- On/off slider of an underwater robot. It moves a magnet, 10 mm across and 3 high, over a sealed roof, under which a reed switch lies.
- Datum: magnet's centre in the off position, on the roof (z = 0), y along the travel.
- Travel: 8 mm toward +y. It must not rest half-way.
- Cover above: a slot 8.4 wide for the finger piece, in a surface 15 to 17 mm above the roof. The finger piece should stand 6 to 9 mm proud.
- A rib under the cover, 4.95 above the roof, runs along the middle.
- Guide walls at x ±9.85, each with a peak 1.5 high half-way along the travel of a point at y −8. The peak's flanks each run 3.7 along y, and the guides are ABS.
- Finger force: 4 to 10 N.
- Flooded with pool water.
- 100,000 a year.

A finger pushes up to 24 mm above the roof, so the danger is that the slider tips and jams. Its foot is therefore 28 long, more than the knob is high. At 4.6 high, and lifted 0.1 off the roof, it has 0.25 of play under the rib.

Injection-moulded acetal lets the springs be part of the piece. Two arms, about 1.2 thick and 14.5 long, end in round bumps that clear the guides by 0.1. Each peak bends them by 1.4, a strain of about 1.3% (1.5 × 1.31 × 1.4 / 14.5²). The two together need about 5 to 8 N at the knob, at acetal's friction of 0.2 to 0.35 on the ABS guides. Past the peak they push the slider on to its end. The peak's flank rises 1.5 in 3.7, on which the bumps slide only at a friction below 0.4; dry ABS on ABS has 0.5 or more, so a slider of ABS could stop half-way.

The magnet is glued into a 10.1 pocket, open below, so it lies as near the reed as possible. On acetal the glue needs a primer. The foot's long front is hollowed to keep the walls even. Everything draws from one parting line under the foot.

CAD program (build123d, mm):

```python
"""Switch slider, moulded in acetal so that it slides off the peaks of its ABS guides. z = 0 is the foot's underside, 0.1 above the roof; ROOF_Z and KNOB_Z are heights above the pool's floor."""

import math
from build123d import *

ROOF_Z = 78
KNOB_W = 8
KNOB_T = 4.2
KNOB_Z = 101.5
FOOT_Y = (-20, 8)
FOOT_W = 9
FOOT_D = 12.3
FOOT_H = 4.6
MAGNET_D, MAGNET_H = 10, 3  # 3.6 mT along the reed when on, none when off
ARM_X = 8.1
ARM_T = 1.15
ARM_H = 7.5
ARM_Y = (-8, 6.5)
BUMP_X = 8.85
BUMP_R = 0.9
CUT = Mode.SUBTRACT


def slope(degrees):
    return math.tan(math.radians(degrees))


def pair(*places):
    """Each place and its mirror image across the middle."""
    return [(side * x, *rest) for x, *rest in places for side in (1, -1)]


def drafted(outline, z0, z1, grow=0.0, draft=1.0):
    """A solid of that outline, grown by so much at z0 and narrowing toward z1."""
    ends = ((z0, grow), (z1, grow - abs(z1 - z0) * slope(draft)))
    return Solid.make_loft([Pos(0, 0, z) * outline(g).face().outer_wire() for z, g in ends], ruled=True)


def oblong(x0, x1, y0, y1, r=0.0):
    """A rectangular outline that can be grown."""
    def outline(grow):
        with BuildSketch() as sketch:
            with Locations(((x0 + x1) / 2, (y0 + y1) / 2)):
                Rectangle(x1 - x0 + 2 * grow, y1 - y0 + 2 * grow)
            if r:
                fillet(sketch.vertices(), r + grow)
        return sketch.sketch
    return outline


def pad(x0, x1, y0, y1, z0, z1, r=0.0, draft=1.0, mode=Mode.ADD):
    """A drafted block or pocket, at full size at z0."""
    add(drafted(oblong(x0, x1, y0, y1, r), z0, z1, 0, draft), mode=mode)


def boss(d, z0, z1, draft=0.7, mode=Mode.ADD):
    """A drafted round boss or hole, d across at z0."""
    base, height = Plane((0, 0, z0), (1, 0, 0), (0, 0, z1 - z0)), abs(z1 - z0)
    add(Solid.make_cone(d / 2, d / 2 - height * slope(draft), height, base) if draft else Solid.make_cylinder(d / 2, height, base), mode=mode)


front, rear = FOOT_Y
with BuildPart() as slider:
    pad(-KNOB_W / 2, KNOB_W / 2, -KNOB_T / 2, KNOB_T / 2, FOOT_H, KNOB_Z - ROOF_Z, 1.4, 1.2)
    fillet(slider.edges().group_by(Axis.Z)[-1], 0.9)
    boss(FOOT_D, 0, FOOT_H, 1)
    pad(-FOOT_W / 2, FOOT_W / 2, front, rear, 0, FOOT_H, 1)
    pad(-BUMP_X - BUMP_R + 0.1, BUMP_X + BUMP_R - 0.1, ARM_Y[1], rear, 0, FOOT_H, 0.5)
    for side in (1, -1):
        pad(*sorted((side * (ARM_X - ARM_T - 0.08), side * (ARM_X + 0.08))), ARM_Y[0], rear - 0.1, 0, ARM_H, draft=0.6)
    with Locations(*pair((BUMP_X, ARM_Y[0]))):
        boss(2 * BUMP_R, 0, ARM_H, 0.6)
    with Locations(*pair(((ARM_X - ARM_T + BUMP_X) / 2, ARM_Y[0]))):
        pad(-0.95, 0.95, -BUMP_R + 0.1, BUMP_R - 0.1, 0, ARM_H, draft=0.6)
    boss(MAGNET_D + 0.1, 0, MAGNET_H, 0, CUT)
    pad(1.5 - FOOT_W / 2, FOOT_W / 2 - 1.5, front + 1.5, -FOOT_D / 2 - 0.5, 0, MAGNET_H, 0.5, mode=CUT)

result = slider.part
```
